This part encloses and carries the position switches of a pneumatic valve, with contacts for up to 250 V, on the floor of a barrel channel 35.4 mm wide. From a datum on the floor's centre line, x forward, the floor has M3 threads at x ±42, y ±11.2 mm; two switches 6.4 mm thick hang with their undersides 5 mm up, on 2.2 mm tapping screws at x 4.4 and −32.4, y ±4.75 mm; an M16 socket at x 19 mm faces outward and stands 8.5 mm proud; and at x 16 mm a pointer bar 7 mm wide, its top 2.2 mm up, leaves on both sides and moves ±3 mm, its pointers 16.25 mm off the centre line, past 0.5 mm scales on this part's sides. The cylinder's cap blocks the way at x 48.5 mm, and everything must stay within 44.5 mm of the floor; 1,000 a year, indoors, up to 80 °C, removed for baking.

With 250 V contacts inside, the housing should insulate and not feed a flame, so I mould it in PBT-GF30 of grade V0. Bosses and screw pillars then come with the shell.

- **Outside:** 31 mm of width plus two scales makes 32 mm, which passes between pointers 32.5 mm apart. The 95 mm length ends 1 mm short of the cylinder's cap. At 33 mm high, the socket reaches 41.5 of the 44.5 mm allowed.
- **Shell:** side walls and roof are 2 mm, with 1° of draft. The front end is 4 mm thick, with two flutes 1.8 mm deep.
- **Switches:** four bosses hang from the roof to 11.4 mm above the floor, which puts the undersides at 5 mm.
- **Pointer openings:** 15 mm long, they leave 1 mm beyond the travel at each end. Their 2.5 mm height clears the bar by 0.3 mm.
- **Corners:** pillars carry the M3 screws. Steps 2.5 mm deep sink the 2.4 mm heads.
- **Roof:** a 16.2 mm hole takes the socket; beside it stands a hollow 15 mm boss.

The model, in build123d:

```python
"""Indicator cover."""

from build123d import *

TRIP = 3
COVER_L = 95
COVER_W = 31
COVER_H = 33
COVER_R = 3.5
COVER_WALL = 2
DRAFT = 1
COVER_SCREWS, COVER_SEAT = [(x, y) for x in (42, -42) for y in (11.2, -11.2)], 30.5
SOCKET_X, SOCKET_D, KNOCKOUT_X, KNOCKOUT_D = 19, 16, -17.5, 15
POINTER_X = 16
POINTER_W = 7
SLIDE_T = 2
SLIDE_GAP = 0.2
POST_X = -14
POST_D = 6
SWITCH = (10, 20, 6.4)
SWITCH_Z = 5
SWITCH_HOLES = [(7.2, 4.75), (7.2, -4.75)]
SLEEVE_L = 4
PLUNGER_TRAVEL = 4
SWITCH_GAP = POST_D / 2 + SLIDE_GAP + PLUNGER_TRAVEL + SLEEVE_L
SWITCHES = [Pos(POST_X, 0, SWITCH_Z) * Rot(0, 0, a) * Pos(SWITCH_GAP, 0) for a in (0, 180)]
UP = (Align.CENTER, Align.CENTER, Align.MIN)


def cover_hollow():
    roof = COVER_H - COVER_WALL
    with BuildPart() as p:
        with BuildSketch():
            with Locations((-1, 0)):
                Rectangle(COVER_L - 2 * COVER_WALL - 2, COVER_W - 2 * COVER_WALL)
            with Locations(*COVER_SCREWS):
                RectangleRounded(10, 7, 1, mode=Mode.SUBTRACT)
        extrude(amount=roof, taper=DRAFT)
        with Locations((KNOCKOUT_X, 0, roof)):
            Cone(KNOCKOUT_D / 2 - COVER_WALL, KNOCKOUT_D / 2 - COVER_WALL - 0.3, 3.5, align=UP)
        with Locations(*SWITCHES), Locations(*[(x, y, SWITCH[2]) for x, y in SWITCH_HOLES]):
            Cone(2.2, 2.4, roof - SWITCH_Z - SWITCH[2], align=UP, mode=Mode.SUBTRACT)
            Cone(0.9, 0.8, 8, align=UP)
        with Locations(*COVER_SCREWS):
            Cone(1.95, 1.65, COVER_SEAT, align=UP)
        with Locations((POINTER_X, 0)):  # the pointers leave through the rim
            Box(POINTER_W + 2 * TRIP + 2, COVER_W + 2, SLIDE_T + 2.5 * SLIDE_GAP, align=UP)
    return p.part


with BuildPart() as p:
    with BuildSketch():
        RectangleRounded(COVER_L, COVER_W, COVER_R)
    extrude(amount=COVER_H, taper=DRAFT)
    with BuildSketch(Plane.XY.offset(COVER_SEAT)):  # corner steps for the screw heads
        with GridLocations(COVER_L, COVER_W, 2, 2):
            RectangleRounded(19, 15.4, 3)
    extrude(amount=5, taper=-DRAFT, mode=Mode.SUBTRACT)
    with BuildSketch(Pos(COVER_L / 2, 0, 10)):  # two flutes in the front end
        with GridLocations(0, 8, 1, 2):
            RectangleRounded(4, 5, 0.5)
    extrude(amount=COVER_H, taper=-DRAFT, mode=Mode.SUBTRACT)
    with Locations((KNOCKOUT_X, 0, COVER_H)):
        Cone(KNOCKOUT_D / 2, KNOCKOUT_D / 2 - 0.3, 3.5, align=UP)
    fillet(p.edges().group_by(Axis.Z)[-1], 0.8)
    add(cover_hollow(), mode=Mode.SUBTRACT)
    with Locations((SOCKET_X, 0)):
        Hole(SOCKET_D / 2 + 0.1)

result = p.part
```
